Hoses on a drum get their oil through the drum's axle. Design that axle, four a year.

Measure from its middle.

- The drum's side plates, with 110.2 mm bores, sit on the axle from 245 to 270 mm each way.
- Bearings of 100 mm bore sit from 275 to 325 mm each way.
- From one end comes a rotary union's stem, 68 mm thick, reaching 130 mm past the middle. Its 100 mm flange lies on the axle's end, 335 mm from the middle. From there a 73.9 mm collar reaches 40 mm in, and two 6 mm drive pins 10 mm, 43.5 mm either side of the axis.
- Five lines leave the stem in one row, a quarter turn from the pins, at -100, -50, 0, 50 and 100 mm, four of them through fittings 32 mm across and the last as a bare cable.

Drum and lines weigh no more than 2 t, and the lines pull with up to 7 kN. The drive gear is on a side plate, so its torque bypasses the axle, but its teeth are pressed with up to 7 kN, which the bearings carry too.

The stem and the bearings set the sizes; strength hardly counts. Half of 20 kN, and at worst all of the lines' pull and the gear's force, make 24 kN about 40 mm from one bearing's middle. On a 100 mm journal with a 74 mm hole that gives 14 MPa.

So it is a length of S355 hollow bar, which welds well to the side plates. As rolled, such bar is too uneven for their bores and for the stem, so a thicker one is turned to 110 mm outside and bored to 70 inside. It is 670 mm long. The bore leaves the stem 1 mm all round.

A journal is turned on each end, 0.02 mm over 100 so that the bearing ring sits tight. The shoulder at 275 mm locates it.

Both ends have a 74 mm seat, 42 mm deep; the union's collar uses one. Two 6.6 mm holes beside it take the drive pins.

Five 36 mm holes pass one wall in a row, 2 mm clear of the fittings all round. At 50 mm spacing, 14 mm of steel stay between them.

CAD program (FreeCAD, mm):

```python
"""Reel shaft."""

import math

import FreeCAD as App
import Part
from FreeCAD import Vector

CLEAR = {3: 3.4, 6: 6.6, 8: 9, 10: 11, 12: 13.5, 16: 17.5, 20: 22, 24: 25}  # ISO 273
LEAD = 1
REEL_PORTS = (100, 50, 0, -50, -100)
REEL_PORT_D = 36
REEL_SHAFT_D, REEL_SHAFT_BORE, REEL_JOURNAL_D, REEL_SHAFT_HALF = 110, 70, 100, 335
UNION_SEAT, UNION_PINS = (74, 42), [(-43.5, 0), (43.5, 0)]  # a seat is bored in each end; one end also has holes for the union's two drive pins
HUB_PLATE_Z = 325
REEL_BEARING_T = 50


def blind(diameter, depth, place):
    """A drilled hole with its point, down from each place."""
    down = Vector(0, 0, -1)
    hole = Part.makeCylinder(diameter / 2, depth, place, down)
    point = Part.makeCone(diameter / 2, 0, diameter / 2 * math.tan(math.radians(31)), place + down * depth, down)
    return hole.fuse(point)


def half_section(profile):
    """The sketch of a turned piece, from its corners (radius, z)."""
    points = [Vector(r, 0, z) for r, z in profile]
    return Part.Face(Part.makePolygon(points + points[:1]))


SHAFT_SHOULDER, SEAT_FLOOR = HUB_PLATE_Z - REEL_BEARING_T, REEL_SHAFT_HALF - UNION_SEAT[1]
UPPER_HALF = [
    (REEL_SHAFT_BORE / 2, SEAT_FLOOR),
    (UNION_SEAT[0] / 2, SEAT_FLOOR),
    (UNION_SEAT[0] / 2, REEL_SHAFT_HALF - LEAD),
    (UNION_SEAT[0] / 2 + LEAD, REEL_SHAFT_HALF),
    (REEL_JOURNAL_D / 2 - LEAD, REEL_SHAFT_HALF),
    (REEL_JOURNAL_D / 2 + 0.01, REEL_SHAFT_HALF - 2),
    (REEL_JOURNAL_D / 2 + 0.01, SHAFT_SHOULDER),
    (REEL_SHAFT_D / 2, SHAFT_SHOULDER),
]
REEL_SHAFT = [(r, -z) for r, z in UPPER_HALF] + UPPER_HALF[::-1]

shaft = half_section(REEL_SHAFT).revolve(Vector(0, 0, 0), Vector(0, 0, 1), 360)
ports = [Part.makeCylinder(REEL_PORT_D / 2, REEL_SHAFT_D, Vector(0, 0, z), Vector(0, 1, 0)) for z in REEL_PORTS]
pin_holes = [blind(CLEAR[6], 12, Vector(x, y, REEL_SHAFT_HALF)) for x, y in UNION_PINS]
for tool in ports + pin_holes:
    shaft = shaft.cut(tool)

result = shaft
Part.show(result)
```
